The main battery of a spraying drone sits between two frame rails, and this part holds it up from below.

- Rails: 16 mm square aluminium tube, 1.5 mm wall, parallel, with 126 mm between their inner faces. Welding is allowed.
- Battery: 150 mm along the rails, 122 mm across, 1.05 kg. Its underside is level with the rails' undersides.
- Battery fixing: four M4 threads, 8 mm deep, opening downward at ±60 mm along and ±45 mm across from its centre.
- Landing at 2 g.
- Rain and spray chemicals reach it.
- The battery must come out with hand tools.
- 50 a year.

The load is small: 1.05 × 9.81 × 2 = 21 N. A flat plate under both rails is therefore enough, with no bends.

It is laser-cut from 2 mm 5052, which welds well to the rails' 1.5 mm wall. At 148 mm wide it reaches 11 mm under each rail, leaving 5 mm of the rail's underside bare for the weld bead. Its length is the battery's 150 mm.

Four 4.5 mm holes let M4 × 8 screws enter from below, with 6 mm in the battery's threads. A 96 × 70 mm window in the middle saves about 36 g. It leaves a frame at least 27 mm wide, which holds all four screws.

CAD program (build123d, mm):

```python
"""Battery shelf."""

from typing import NamedTuple
from build123d import *

CLEAR = {3: 3.4, 4: 4.5, 5: 5.5, 6: 6.6, 8: 9.0}
LADDER_Y = 79
BATTERY = (150, 122, 42)
BATTERY_SCREW = (60, 45)
SHELF_T = 2
Z = Vector(0, 0, 1)
STAND = (Align.CENTER, Align.CENTER, Align.MIN)


def corners(x, y):
    return [(x, y), (-x, y), (-x, -y), (x, -y)]


def facing(at, way, x=None):
    """The place at a point whose z axis looks that way."""
    return Plane(origin=Vector(at), z_dir=Vector(way), x_dir=x).location


class Bore(NamedTuple):
    """A drilled hole; with "tap" it is threaded to tap_depth, with "ream" reamed."""

    at: tuple
    along: Vector
    d: float
    depth: float
    tap: float = 0
    tap_depth: float = 0
    ream: bool = False
    blind: bool = False


def drill(bores):
    """Takes the holes out of the piece that is being built."""
    sizes = {}
    for b in bores:
        for size in {(b.d, b.depth), (b.tap, b.tap_depth)} if b.tap_depth < b.depth else {(b.tap, b.tap_depth)}:
            sizes.setdefault(size, []).append(facing(b.at, b.along))
    for (d, depth), places in sorted(sizes.items()):
        if d:
            with Locations(*places):
                Cylinder(d / 2, depth, align=STAND, mode=Mode.SUBTRACT)


def plate(outline, t, bores=()):
    with BuildPart() as part:
        extrude(outline, amount=t, dir=Z)
        drill(bores)
    return part.part


with BuildSketch() as outline:
    RectangleRounded(BATTERY[0], 2 * LADDER_Y - 10, 4)
    RectangleRounded(96, 70, 10, mode=Mode.SUBTRACT)

result = plate(outline.sketch, SHELF_T, [Bore((x, y, 0), Z, CLEAR[4], SHELF_T) for x, y in corners(*BATTERY_SCREW)])
```
